A scanning lidar must see over the roof of a self-driving floor scrubber. Design the stand that lifts it.

In mm, from the centre of the roof's flat mounting face:
- Four M6 screws come up through the roof at (± 51, ± 51), and cables through a 50 mm hole in the centre.
- The lidar is 112 across and weighs 0.86 kg. It takes three M5 screws from below on an 80 circle. Its plugs leave downward within 27 of its axis.
- Its beams start 34 above its underside and reach 15 degrees below level. The roof hinders them most 608 ahead, where it lies 66 below the mounting face.
- A round foot, 60 across, stands 122 from the axis.

Cables must stay hidden. The lidar may not shake or tilt, since it measures the route. 300 a year.

The height comes from the lowest beam. Over 608 it drops 163, so it must start 163 - 66 = 97 above the face. The lidar gives 34, which leaves 63 for the stand; I make it 88, and the beam clears the roof by 25.

It is turned from 6061 aluminium: round, stiff and square in two set-ups, with no mould. Outside it is 160 across. The roof's screws lie 72 from the axis, in the middle of a 16 mm wall, so their blind M6 threads need no lugs.

The top is 6 thick, with a 56 mm opening for the plugs and three 5.5 holes. The 128 mm bore leaves room to reach those screws from below.

A thin foot flares to 174 and ends about 5 short of the neighbouring foot. The price of the thick wall is a mass of about 1.9 kg.

The part in CadQuery (millimetres):

```python
"""Lidar pedestal."""

import cadquery as cq

PEDESTAL = 88
PEDESTAL_BOLTS = [(dx, dy) for dx in (-51, 51) for dy in (-51, 51)]
PITCH = {6: 1}


def tapped(d, *centres):
    """Blind tapped holes up from z = 0, with the tap drill's run-on and point."""
    core, deep = (d - PITCH[d]) / 2, 2 * d + 2
    section = [(0, -1), (d / 2, -1), (d / 2, deep), (core, deep), (core, deep + 3), (0, deep + 3 + 0.6 * core)]
    hole = cq.Workplane("XZ").polyline(section).close().revolve(360, (0, 0), (0, 1)).val()
    return cq.Workplane("XY").pushPoints(centres).eachpoint(lambda loc: hole.moved(loc), True)


part = (
    cq.Workplane("XZ")
    .moveTo(64, 0)
    .lineTo(87, 0)
    .lineTo(87, 1)
    .lineTo(80 + 6, 1)
    .tangentArcPoint((80, 1 + 6), relative=False)
    .lineTo(80, PEDESTAL - 6)
    .tangentArcPoint((80 - 6, PEDESTAL), relative=False)
    .lineTo(28, PEDESTAL)
    .lineTo(28, PEDESTAL - 6)
    .lineTo(64, PEDESTAL - 6)
    .close()
    .revolve(360, (0, 0), (0, 1))
)
part = part.cut(tapped(6, *PEDESTAL_BOLTS))

holes = (
    cq.Workplane("XY", origin=(0, 0, PEDESTAL - 6))
    .polarArray(40, 0, 360, 3)
    .circle(5.5 / 2)
    .extrude(6)
)
part = part.cut(holes)

result = part
```
